The last wheel of a three-stage gearbox: it turns the output shaft of a pool robot's drive at 77 rpm, both ways, with 2.3 N m and peaks of 4 N m. The reduction in this stage is 3.5 to 1.

Distances are along the shaft from the face of its ball bearing. The driving pinion has 14 teeth, module 1, 20°, profile shift +0.3. Its axis is 31.5 mm away and it spans 6 to 13 mm. Another gear's face begins at 13 mm, and the case's floor is at 2 mm, with a 16 mm hole round the shaft.

The shaft is 8 mm with two flats 6.0 mm apart from the bearing outward. A retaining clip stands at 10.55 mm. The bearing's inner ring is 11.5 mm across; nothing may touch its outer ring. The box is dry and greased for life. Yearly need: 30,000.

The ratio and centre distance give 49 teeth of module 1, with a shift of -0.3 to match the pinion. At 30,000 a year I press the wheel from steel powder, which forms teeth, flats and holes in one stroke. Then it is sintered and hardened.

The toothed rim is 6 mm wide, from 4.5 to 10.5 mm. It shares 4.5 mm with the pinion and keeps 2.5 mm from the neighbouring gear. At 4 N m the tooth force is 4 / 0.0245 = 163 N. With a form factor of 0.33 that is 110 MPa, which hardened steel bears.

A hub 11.4 mm across runs on to the bearing and touches only its inner ring. It also brings the grip on the flats to 10.5 mm. The bore has 0.1 mm of play on the flats, and the clip holds the gear endwise.

Five 9 mm holes save about 13 g of powder. No feature crosses the pressing direction.

The model, in CadQuery:

```python
"""Output gear. z = 0 is its toothed face at the clip, 10.5 mm from the bearing; z runs toward the bearing, whose face is at z = 10.5.
GEAR_PLATE and INNER_BEARING are distances from the robot's middle plane."""

import math
import cadquery as cq

SHAFT_D = 8
SHAFT_FLAT = 3
MODULE = 1
GEAR_TEETH = 49
SHIFT = 0.3
BACKLASH = 0.15
GEAR_PLATE = 98
INNER_BEARING = 125
GEAR_STEP = 7


def tan(degrees):
    return math.tan(math.radians(degrees))


def polar(r, degrees):
    return r * math.cos(math.radians(degrees)), r * math.sin(math.radians(degrees))


def circle_of(r, count, start=0):
    return [polar(r, start + 360 * k / count) for k in range(count)]


def flatted(d, flat, length):
    """A round bar with two flats that lie so far from its axis."""
    flats = cq.Workplane("XY").rect(2 * flat, 2 * d).extrude(length)
    return cq.Workplane("XY").circle(d / 2).extrude(length).intersect(flats)


FIRST_Y = GEAR_PLATE + 2
GEAR_W = 5
OUTPUT_GEAR_Y = FIRST_Y + 2 * GEAR_STEP + 0.5


def involute(teeth, shift):
    """Teeth of 20 degrees; one is centred on +x."""
    pitch = MODULE * teeth / 2
    base, tip, root = pitch * math.cos(math.radians(20)), pitch + MODULE * (1 + shift), pitch - MODULE * (1.25 - shift)
    inv = lambda r: math.tan(a := math.acos(min(base / r, 1))) - a
    half = lambda r: math.degrees((MODULE * (math.pi / 2 + 2 * shift * tan(20)) - BACKLASH / 2) / (2 * pitch) + inv(pitch) - inv(r))
    radii = [root + (tip - root) * f for f in (0, 0.24, 0.42, 0.7, 1)]
    outline = cq.Workplane("XY").moveTo(*polar(root, -half(root)))
    for k in range(teeth):
        angle = 360 * k / teeth
        rising, falling = [polar(r, angle - half(r)) for r in radii], [polar(r, angle + half(r)) for r in radii[::-1]]
        if k:
            outline = outline.lineTo(*rising[0])
        outline = (
            outline.threePointArc(rising[1], rising[2])
            .threePointArc(rising[3], rising[4])
            .lineTo(*falling[0])
            .threePointArc(falling[1], falling[2])
            .threePointArc(falling[3], falling[4])
        )
    return outline.close()


LIGHTENING = circle_of(15, 5)


def make_output_gear():
    length = INNER_BEARING - OUTPUT_GEAR_Y
    gear = involute(GEAR_TEETH, -SHIFT).extrude(GEAR_W + 1)
    hub = cq.Workplane("XY").circle((SHAFT_D + 3.4) / 2).extrude(length)
    holes = cq.Workplane("XY").pushPoints(LIGHTENING).circle(9 / 2).extrude(length)
    bore = flatted(SHAFT_D + 0.1, SHAFT_FLAT + 0.05, length)
    return gear.union(hub).cut(holes).cut(bore)


result = make_output_gear()
```
